- Lower body half of a parcel sorting robot: closes it from below against dust and carries the tag reader and dock block. 3,000 a year; the tool may have one sliding core at most.
- Datum: robot centre on the deck, x forward, mm.
- Load-bearing chassis plate: underside z 60, M4 screws at (150, ±110), (-55, ±135), (-150, ±118).
- Upper shell: ends R220, sides 350 apart. Its wavy edge is at z 42 at the nose, 38 at 36° from it, 70 at 90°, 40 at 135°, 76 at the tail. Inside, the lowest 3 mm are rebated to leave 1.4 mm of wall.
- Wheels: 66 across, axle z 33, from y ±156 outward. The drives drop in from above with 28 mm flanges at y ±166 to ±173.
- Casters sweep 58 mm circles at x ±160.
- Dock block: 70 wide, z 45 to 80, M4 screws at (-198, ±46), z 52.
- Reader board: z 18, screws at (72 ±30, 18 ±45); no metal below.
- Hanging down to z 12: the battery cradle, x -129 to -25, y -44 to 110, and the drives, 42 wide about x 0, y ±22 to ±150.
- Six M5 screws, x 64 and 100, y -152, -118 and -50, are reached from below.

The chassis plate carries the loads, so this is a cover with mounting points. PC-ABS takes knocks, and 3,000 a year pays for a mould. Everything faces up or down, so the tool opens straight with no sliding core.

Walls are 3 mm with 1° of draft, and the belly clears the deck by 8 mm. The axle slots are open at the top and lean 3°. Where they cut the wheel wells' roofs they are about 32 wide, which lets the 28 mm flanges down. Wheel wells of R37 leave 4 mm round the tyres, and 62 mm holes leave 2 mm round the casters' sweep.

The plate's posts are hollow from below with 2.2 mm walls, which avoids thick plastic that would sink. Each ends in a 10 mm boss for an M4 insert. A lip 3 mm high stands behind the shell's edge and covers the seam. Ribs 8 mm high stiffen the floor, and 11 mm holes give access to the six screws.

The part in CadQuery (millimetres):

```python
"""Tub."""

import cadquery as cq
from math import cos, radians, sin, sqrt, tan


def polar(radius, angle):
    return radius * cos(radians(angle)), radius * sin(radians(angle))


def grid(xs, ys):
    return [(x, y) for x in xs for y in ys]


def both(half, middle=0):
    return middle + half, middle - half


SIDES = (1, -1)  # left, right
BODY_R, BODY_HALF, BODY_CORNER = 220, 175, 70  # the ends are arcs about the turning centre
WAIST_Z, TOP_Z, SHOULDER_R = 40, 118, 20
BELLY_Z, BELLY_R, TUB_SET_IN = 8, 8, 1.4
WALL, DRAFT, RIB_T = 3, 1, 1.7
INSIDE_R, SHUT_OFF = WALL / 2, 3  # corners between walls; lean of the edges where the mould's halves shut on each other
FLOOR_Z = BELLY_Z + WALL
SEAM = [(0, 42), (12, 41), (25, 39), (36, 38), (45, 40), (53, 45), (60, 51), (70, 59), (80, 67), (90, 70), (100, 67),
        (110, 58), (118, 50), (126, 44), (135, 40), (145, 43), (155, 55), (166, 70), (180, 76)]  # bearing from the nose, height
SEAM_GAP = 0.6
LAP_H, LAP_T, LAP_GAP = 3, 1.4, 0.5  # the tub's lip stands in a rebate of the shell
WHEEL_D = 66
AXLE_Z = WHEEL_D / 2
WELL_R, WELL_S = 37, 154
WELL_WALL, WELL_SLOT = 2.5, 27
DECK_Z = 60  # underside of the chassis plate; the deck that the robot runs on is z = 0
TUB_POSTS = [(x, side * y) for x, y in ((150, 110), (-55, 135), (-150, 118)) for side in SIDES]
POST_D, POST_WALL, BOSS_D, BOSS_H, INSERT_D, INSERT_L = 15, 2.2, 10, 10, 5, 8
TUB_RIB_X, TUB_RIB_Y, TUB_RIB_H = (26, 122), (-85, 122), 8
SHEET_T = 1.5
CASTER_X = 160
CASTER_HOLE_D = 62
PLATE_T = 10
UPRIGHT_X = (59, 95)
UPRIGHT_SCREW_Y = (-152, -118, -50)
UPRIGHT_SCREWS = [(x + PLATE_T / 2, y) for x, y in grid(UPRIGHT_X, UPRIGHT_SCREW_Y)]
ACCESS_D = 11  # the six M5 screws are reached through the tub's floor
BATTERY = (100, 150, 68)
BATTERY_AT = (-77, 33)
CRADLE_HALF = [size / 2 + 0.5 + SHEET_T / 2 for size in BATTERY[:2]]
PORT_HALF = 35
PORT_Z = (45, 80)
PORT_R = 6
PORT_X = -203
PORT_GAP = 0.4
PORT_SCREWS = grid((-198,), both(46))
EAR_Z = PORT_Z[0] + PORT_R + 1
POSTS = ((TUB_POSTS, DECK_Z), (PORT_SCREWS, EAR_Z))
READER_BOARD = ((70, 100), (72, 18), grid(both(30), (45, -45)))
READER_Z = FLOOR_Z + 7
READER_SCREWS = [(READER_BOARD[1][0] + x, READER_BOARD[1][1] + y) for x, y in READER_BOARD[2]]


def plan(radius, half, corner):
    """A disc with two flats and rounded corners."""
    x = sqrt(radius**2 - half**2)
    return (
        cq.Sketch()
        .arc((x, -half), (radius, 0), (x, half))
        .segment((x, half), (-x, half))
        .arc((-x, half), (-radius, 0), (-x, -half))
        .segment((-x, -half), (x, -half))
        .assemble()
        .vertices()
        .fillet(corner)
    )


def body_plan(set_in):
    return plan(BODY_R - set_in, BODY_HALF - set_in, BODY_CORNER - set_in)


def hood(set_in=0):
    """The shell's outer form, set in by so much all over."""
    return (
        cq.Workplane("XY")
        .placeSketch(body_plan(set_in - WAIST_Z * tan(radians(DRAFT))))
        .extrude(TOP_Z - set_in, taper=DRAFT)
        .faces(">Z").edges().fillet(SHOULDER_R - set_in)
    )


def basin(set_in=0):
    """The tub's outer form, set in by so much all over."""
    top = TOP_Z + set_in
    return (
        cq.Workplane(cq.Plane((0, 0, top), (1, 0, 0), (0, 0, -1)))
        .placeSketch(body_plan(TUB_SET_IN + set_in - (top - WAIST_Z) * tan(radians(DRAFT))))
        .extrude(TOP_Z - BELLY_Z, taper=DRAFT)
        .faces("<Z").edges().fillet(BELLY_R - set_in)
    )


def above_seam(lift, radii=(150, 240)):
    """A ring of all that lies above the wavy seam, lifted by so much."""
    rims = []
    for radius in radii:
        points = [cq.Vector(*polar(radius, a), z + lift) for a, z in SEAM]
        tangents = [cq.Vector(0, radians(radius), 0), cq.Vector(0, -radians(radius), 0)]
        rims.append(cq.Edge.makeSpline(points, tangents, parameters=[a for a, _ in SEAM], scale=False))
    left = cq.Solid.extrudeLinear(cq.Face.makeRuledSurface(*rims), cq.Vector(0, 0, 150))
    return cq.Workplane(obj=left).mirror("XZ", union=True)


def rib(start, end, root_z, tip_z, root=RIB_T):
    """A straight rib with draft."""
    run = cq.Vector(*end) - cq.Vector(*start)
    tip = root - 2 * abs(tip_z - root_z) * tan(radians(DRAFT))
    return (
        cq.Workplane(cq.Plane((*start, 0), (-run.y, run.x, 0), (run.x, run.y, 0)))
        .polyline([(-root / 2, root_z), (root / 2, root_z), (tip / 2, tip_z), (-tip / 2, tip_z)])
        .close()
        .extrude(run.Length)
    )


def peg(d, tip_z, root_z, lean=DRAFT):
    """A boss or a core pin, d across at its tip, which widens toward its root."""
    root = d / 2 + abs(tip_z - root_z) * tan(radians(lean))
    return (
        cq.Workplane("XZ")
        .polyline([(0, root_z), (root, root_z), (d / 2, tip_z), (0, tip_z)])
        .close()
        .revolve(360, (0, 0, 0), (0, 1, 0))
    )


def at(spots, part):
    """The part, repeated at each of the spots."""
    return cq.Workplane("XY").pushPoints(spots).eachpoint(lambda loc: part.val().moved(loc)).combine()


def wheel_wells(grow=0):
    radius, lean = WELL_R + grow, 3
    x, z = polar(radius, lean)
    foot = x + (AXLE_Z + z) * tan(radians(lean))

    def inner_y(height):
        return grow - WELL_S - (height - AXLE_Z) * tan(radians(DRAFT))

    side_view = (
        cq.Workplane("YZ")
        .polyline([(-BODY_R, -10), (inner_y(-10), -10), (inner_y(TOP_Z), TOP_Z), (-BODY_R, TOP_Z)])
        .close()
        .extrude(WHEEL_D, both=True)
    )
    well = (
        cq.Workplane("XZ", origin=(0, 10 - WELL_S, 0))
        .moveTo(x, AXLE_Z + z)
        .threePointArc((0, AXLE_Z + radius), (-x, AXLE_Z + z))
        .lineTo(-foot, 0)
        .lineTo(foot, 0)
        .close()
        .extrude(50)
        .intersect(side_view)
        .faces(">Y").edges("not <Z").fillet(INSIDE_R + grow)
    )
    return well.mirror("XZ", union=True)


def notch(workplane, half, closed_z, open_z, radius, depth):
    """A U with drafted sides, cut through a wall from its edge."""
    wide = half + abs(open_z - closed_z) * tan(radians(SHUT_OFF))
    outline = (
        cq.Sketch()
        .polygon([(-wide, open_z), (-half, closed_z), (half, closed_z), (wide, open_z), (-wide, open_z)])
        .vertices("<Y")
        .fillet(radius)
    )
    return workplane.placeSketch(outline).extrude(depth)


def axle_slots(depth=40):
    slot = notch(cq.Workplane("XZ", origin=(0, 10 - WELL_S, 0)),
                 WELL_SLOT / 2, AXLE_Z - WELL_SLOT / 2, TOP_Z, WELL_SLOT / 2 - 1, depth)
    return slot.mirror("XZ", union=True)


def port_notch(depth=40):
    """Room for the dock block in the tub."""
    closed = PORT_Z[0] - PORT_GAP
    return notch(cq.Workplane("YZ", origin=(PORT_X - depth, 0, 0)),
                 PORT_HALF + PORT_GAP, closed, closed + 70, PORT_R, depth)


def post_cores(grow=0, root=0):
    """The tub's posts are hollow from below."""
    cores = cq.Workplane("XY")
    for spots, top in POSTS:
        core = peg(POST_D - 2 * (POST_WALL - grow), top - BOSS_H - POST_WALL + grow, root, 1.5)
        if grow < POST_WALL:
            core = core.faces(">Z").edges().fillet(INSIDE_R)
        cores = cores.union(at(spots, core))
    return cores


def meeting_edges(body, *parts):
    """The body's edges where the faces of different parts meet: those that are no part's own."""
    own = cq.Compound.makeCompound([edge for part in parts for edge in part.edges().vals()])
    return body.edges().filter(
        lambda edge: cq.Vertex.makeVertex(*edge.positionAt(0.5).toTuple()).distance(own) > 0.01
    )


root = FLOOR_Z - 1
inside = cq.Workplane("XY")
for x, reach in zip(TUB_RIB_X, (WELL_S, BODY_HALF)):
    inside = inside.union(rib((x, -reach), (x, reach), root, FLOOR_Z + TUB_RIB_H))
for y in TUB_RIB_Y:
    for way in SIDES:
        inside = inside.union(rib((way * TUB_RIB_X[0], y), (way * BODY_R, y), root, FLOOR_Z + TUB_RIB_H))
inside = inside.union(at(grid(both(CASTER_X), (0,)), peg(CASTER_HOLE_D + 2 * RIB_T, FLOOR_Z + 3, root)))
# the rear collar gives way to the battery cradle
inside = inside.cut(
    cq.Workplane("XY", origin=(BATTERY_AT[0] - CRADLE_HALF[0], 0, root)).box(20, 34, 10, centered=(True, True, False))
)
inside = inside.union(at(READER_SCREWS, peg(6, READER_Z, root)))

hollow, wells, posts = basin(WALL), wheel_wells(WELL_WALL), post_cores(POST_WALL, root)
room = hollow.cut(wells).cut(posts)
room = meeting_edges(room, hollow, wells, posts).fillet(INSIDE_R)
room = room.cut(inside)

tub = basin().cut(room).cut(wheel_wells()).cut(axle_slots()).cut(port_notch())
# wavy edge with its lip
tub = tub.cut(above_seam(LAP_H - SEAM_GAP).cut(post_cores(2 * POST_WALL)))
tub = tub.cut(above_seam(-SEAM_GAP).cut(hood(LAP_T + LAP_GAP)))
# hollows and heads of the posts for the chassis plate and the dock block
tub = tub.cut(post_cores())
for spots, top in POSTS:
    tub = tub.union(at(spots, peg(BOSS_D, top, top - BOSS_H - 1)))
    tub = (
        tub.edges()
        .filter(
            lambda e: e.geomType() == "CIRCLE"
            and abs(e.Center().z - (top - BOSS_H)) < 0.01
            and BOSS_D / 2 < e.radius() < POST_D / 2 - 1
        )
        .fillet(INSIDE_R)
    )
    tub = tub.cut(at(spots, peg(INSERT_D - 0.2, top - INSERT_L - 1.5, top, 0.6)))
tub = tub.cut(at(grid(both(CASTER_X), (0,)), peg(CASTER_HOLE_D, BELLY_Z, FLOOR_Z + 4)))
tub = (
    tub.copyWorkplane(cq.Workplane("XY", origin=(0, 0, READER_Z)))
    .pushPoints(READER_SCREWS)
    .hole(2 * 1.15, READER_Z - FLOOR_Z)
)
tub = (
    tub.copyWorkplane(cq.Workplane("XY", origin=(0, 0, FLOOR_Z)))
    .pushPoints(UPRIGHT_SCREWS)
    .hole(ACCESS_D, WALL)
)

result = tub
```
